Six power transistors on an actuator's driver board must pass their heat to an aluminium cover. The gap between them is 1.6 mm, and it varies a little from unit to unit. The cover is at the machine's earth, so the filler must insulate.

The transistors are 3.3 mm square and sit in three pairs at -15, 30 and 75 degrees. In each pair the centres lie 13.2 mm out along that radius and 2.05 mm to either side of it. The cover's flat land runs from a collar of 7.2 mm radius out to a radius of 15.2 mm, between -36 and 96 degrees.

Each pair switches a motor phase of 4.9 A rms, or 13.3 A for a second or two. The cover comes off for repairs, and the filler should stay with it. Quantity: 1,000 a year.

A gap that varies calls for something soft. The pad is ceramic-filled silicone, 2 mm thick, which the transistors squeeze by a fifth to 1.6 mm. That keeps it in touch with all six, and it insulates as well. Paste would not bridge 1.6 mm reliably.

One curved strip serves all three pairs, so there is a single piece to place. It runs from radius 10.8 to 15.2 mm and from -36 to 96 degrees, which is 21 degrees past the middles of the outer pairs and level with the land's ends. Only the outermost corners of the transistors stand about 0.1 mm past its rim, where the land ends too.

It is cut from sheet on a steel-rule die, a cheap tool, with 0.5 mm corner radii. Its own tack holds it to the cover.

The model, in build123d:

```python
"""Thermal pad."""

import math
from build123d import *

BRIDGES = (-15, 30, 75)  # angles of the three half bridges
PAD_T, PAD_IN, PAD_OUT, PAD_CORNER, PAD_OVER = 2, 10.8, 15.2, 0.5, 21  # thermal pad, and the degrees by which it passes the outer bridges
PAD_ANGLES = BRIDGES[0] - PAD_OVER, BRIDGES[1], BRIDGES[2] + PAD_OVER


def polar(radius, angle, side=0):
    """The point at that radius and angle, moved by side square to the radius."""
    c, s = math.cos(math.radians(angle)), math.sin(math.radians(angle))
    return radius * c - side * s, radius * s + side * c


with BuildPart() as pad:
    with BuildSketch() as band:
        with BuildLine():
            inner, outer = (ThreePointArc(*[polar(r, a) for a in PAD_ANGLES]) for r in (PAD_IN, PAD_OUT))
            Line(inner @ 0, outer @ 0)
            Line(inner @ 1, outer @ 1)
        make_face()
        fillet(band.vertices(), PAD_CORNER)
    extrude(amount=PAD_T, dir=(0, 0, 1))

result = pad.part
```
